People stand close to a hospital robot, and its swivel casters can run onto a shoe. Design the piece that travels ahead of each caster wheel and pushes a shoe tip, 40 mm high or more, aside before the wheel reaches it. The wheel is 125 mm in diameter and 32 mm wide, with its axle 62.5 mm above the floor and 38 mm behind the swivel axis; its fork is 42 mm wide outside, has an M8 axle bolt, and has an M3 thread in each cheek 15 mm ahead of the axle and 5.5 mm above it. The piece swivels with the fork, must pass over 8 mm sills, and is needed 4,000 times a year.

The guard must turn with the fork, so it hangs on the fork alone. It is a stirrup of 2 mm S235: a web across the front and two legs that lie against the cheeks. It is laser-cut flat, formed over a mandrel and powder coated, with no dedicated die.

The web spans 30 to 74 mm above the floor. Its lower edge clears an 8 mm sill by 22 mm and still meets a 40 mm shoe tip. Its inner face stands 3.5 mm ahead of the tread, so the guard adds little length and stays well inside the circle that the trailing wheel sweeps.

Each leg has an 8.4 mm eye for the existing axle bolt. That alone would let the guard swing down to the floor, so a second hole takes an M3 screw into the cheek. The legs taper towards the axle and end in rounded corners.

CAD program (CadQuery, mm):

```python
"""Toe guard. A stirrup ahead of a caster's wheel; its origin is on the floor under the swivel."""

import cadquery as cq

CLEAR = {3: 3.4, 4: 4.5, 5: 5.5, 6: 6.6, 8: 9, 10: 11}
CASTER_D = 125
TRAIL = 38
FORK_W = 42
GUARD_T, GUARD_AHEAD, GUARD_Z, GUARD_H, GUARD_EYE = 2, 66, 30, 44, 12
GUARD_SCREW = (23, 68)  # y, z; it keeps the guard from turning on the axle

t, axle = GUARD_T, CASTER_D / 2
root = TRAIL - GUARD_AHEAD + 12
front = TRAIL - GUARD_AHEAD - t

# The space between the legs, with the inner radii of the bends
inside = (
    cq.Workplane("XY", origin=(0, front + t, GUARD_Z))
    .box(FORK_W, 2 * GUARD_AHEAD, GUARD_H, centered=(True, False, False))
    .edges("|Z and <Y")
    .fillet(t)
)

guard = (
    cq.Workplane("YZ")
    .polyline([
        (front, GUARD_Z),
        (root, GUARD_Z),
        (TRAIL + GUARD_EYE, axle - GUARD_EYE + 3),
        (TRAIL + GUARD_EYE, GUARD_Z + GUARD_H),
        (front, GUARD_Z + GUARD_H),
    ])
    .close()
    .moveTo(TRAIL, axle)
    .circle(8.4 / 2)
    .moveTo(*GUARD_SCREW)
    .circle(CLEAR[3] / 2)
    .extrude(FORK_W / 2 + t, both=True)
    .edges("|X and >Y")
    .fillet(GUARD_EYE - 1)
    .edges("|Z and <Y")
    .fillet(2 * t)
    .cut(inside)
)

result = guard
```
